One key of a toy's control panel, the one that switches it on and off. Heights are in mm from the circuit board's top face, positions from the panel's centre. The key shows through a five-sided opening with corners (±6.5,4.3), (±10.5,14.4) and (0,20.6), made 0.25 larger all round. The panel's underside is at 7.0 and has to keep the key in; its top is a dome of radius 150, 13.0 high at the centre. Other keys lie 1.8 beyond three edges. Only the two edges meeting at (0,20.6) are free.

Below, at (0,11.4), stands a tactile switch: top at 5.0, travel 0.3, force 2.6 N. It must never be held down by the key, and must click wherever a finger lands. A ball may rest over the panel, its lowest point 13.7 up at the centre. The marking mustn't rub off. We need 100,000 a year.

The switch's spring does the returning, so the key only has to lie loosely on it. A 2.2 mm stem meets the plunger at 5.0 mm. The flange then hangs 0.4 mm under the panel, so the panel never holds the switch down. The flange reaches out 1.3 mm along the two free edges, but only 0.6 mm along the others, which leaves room for the neighbouring keys: two such flanges still lie 0.6 mm apart. With 0.4 mm it would lap the panel by 0.15 mm, and a key that slides 0.32 mm toward (0,20.6), as its play allows, would come free along the edge at y = 4.3 and hold by 0.03 mm at the two sides, less than mouldings vary. With 0.6 mm the sides keep 0.23 mm, and a key that slides askew is still held by 0.12 mm at the corners of that edge.

Pressed at its edge, the key rocks about its far flange. Two legs limit that, ending 1.2 mm above the board so that the click comes before a leg lands.

It is an ABS moulding with a 1.2 mm shell, hollow from below, which keeps the face from sinking. For the same reason the stem is a cross of ribs, 2.2 mm across and 0.7 mm thick at the face; a solid one would be 2.3 mm thick there, and would draw a sink mark in the middle of the power sign. The crown follows the panel and stands 0.4 mm proud for the finger, still 0.3 mm under the ball. The power sign is sunk 0.3 mm into the face, so there is no print to wear away.

CAD program (CadQuery, mm):

```python
"""Power button. The circuit board's top face, from which the brief counts heights, lies at z = 58.4 here."""

import math
import cadquery as cq

DRAFT = 1.0
LEAST_DRAFT = 0.6
TOP_Z = 79
TRAY_Z = 65.4
PLATE_CROWN = 71.4
PLATE_R = 150.0
KEY_PROUD = 0.4
KEY_WALL = 1.2
KEY_TRAVEL = 0.3
KEY_FREE_EDGES = (2, 3)  # these carry the wide part of the flange
KEY_LEGS = (1, 4)  # these edges carry a leg
KEY_STEM_Z, TACT_H, KEY_FLOAT = 63.4, 5.0, 0.4  # KEY_FLOAT: play over the flange, so that no switch is held down
KEY_STOP = KEY_FLOAT + 2 * KEY_TRAVEL + 0.2  # a key pressed at its edge rocks about its far flange; the leg lands on the board only after the click
KEY_FOOT = TRAY_Z - KEY_FLOAT - KEY_WALL
KEY_BOARD_TOP = KEY_STEM_Z - TACT_H

points = [(-6.5, 4.3), (6.5, 4.3), (10.5, 14.4), (0, 20.6), (-10.5, 14.4)]
x, y = 0, 11.4


def tan(degrees):
    return math.tan(math.radians(degrees))


def outline(points, inset=0.0):
    """The corners of an anticlockwise polygon, moved in by inset (one number, or one for each edge)."""
    count, corners = len(points), []
    insets = inset if isinstance(inset, list) else [inset] * count
    for k in range(count):
        before, here, after = (cq.Vector(*points[(k + j) % count]) for j in (-1, 0, 1))
        a, b = (here - before).normalized(), (after - here).normalized()
        turn = a.cross(b).z
        corner = here + (b * insets[k - 1] - a * insets[k]) * (1 / turn)
        corners.append((corner.x, corner.y))
    return corners


def globe(depth):
    """The sphere that lies at the given depth under the key's face."""
    return cq.Workplane("XY", origin=(0, 0, PLATE_CROWN - PLATE_R)).sphere(PLATE_R + KEY_PROUD - depth)


def key_room(depth):
    return (
        cq.Workplane("XY", origin=(0, 0, KEY_FOOT))
        .polyline(outline(points, depth))
        .close()
        .extrude(TOP_Z - KEY_FOOT, taper=DRAFT)
        .intersect(globe(depth))
    )


flange = [-1.3 if k in KEY_FREE_EDGES else -0.6 for k in range(len(points))]  # 0.6 still holds a key that has slid across its play
button = (
    key_room(0)
    .union(cq.Workplane("XY", origin=(0, 0, KEY_FOOT)).polyline(outline(points, flange)).close().extrude(KEY_WALL))
    .cut(key_room(KEY_WALL))
)

# the stem is a cross of two ribs, which thicken to 0.7 at the face, so that it does not sink
stem_height = TOP_Z - KEY_STEM_Z
growth = 2 * stem_height * tan(LEAST_DRAFT)
for u, v in ((1.1, 0.28), (0.28, 1.1)):
    rib = (
        cq.Workplane("XY", origin=(x, y, KEY_STEM_Z))
        .rect(2 * u, 2 * v)
        .workplane(offset=stem_height)
        .rect(2 * u + growth, 2 * v + growth)
        .loft(ruled=True)
        .intersect(globe(0.6))
    )
    button = button.union(rib)

leg_height = KEY_FOOT - (KEY_BOARD_TOP + KEY_STOP)
leg_width, leg_depth = 3.6, KEY_WALL + 0.2
narrowing = 2 * leg_height * tan(DRAFT)
for k in KEY_LEGS:
    a, b = cq.Vector(*points[k]), cq.Vector(*points[(k + 1) % len(points)])
    middle = (a + b) * 0.5
    leg = (
        cq.Workplane(cq.Plane(origin=(middle.x, middle.y, KEY_FOOT), xDir=b - a, normal=(0, 0, 1)))
        .center(0, leg_depth / 2 - 0.3)
        .rect(leg_width, leg_depth)
        .workplane(offset=-leg_height)
        .rect(leg_width - narrowing, leg_depth - narrowing)
        .loft(ruled=True)
    )
    button = button.union(leg)

mark_plane = cq.Workplane("XY", origin=(x, y, TRAY_Z))
mark_height = TOP_Z - TRAY_Z
ring = (
    mark_plane.circle(9.8 / 2).circle(7.4 / 2).extrude(mark_height)
    .cut(mark_plane.center(0, 3).rect(4.2, 6).extrude(mark_height))
)
bar = mark_plane.center(0, 3.4).rect(1.2, 3.6).extrude(mark_height)
for mark in (ring, bar):
    button = button.cut(mark.cut(globe(0.3)))

result = button
```
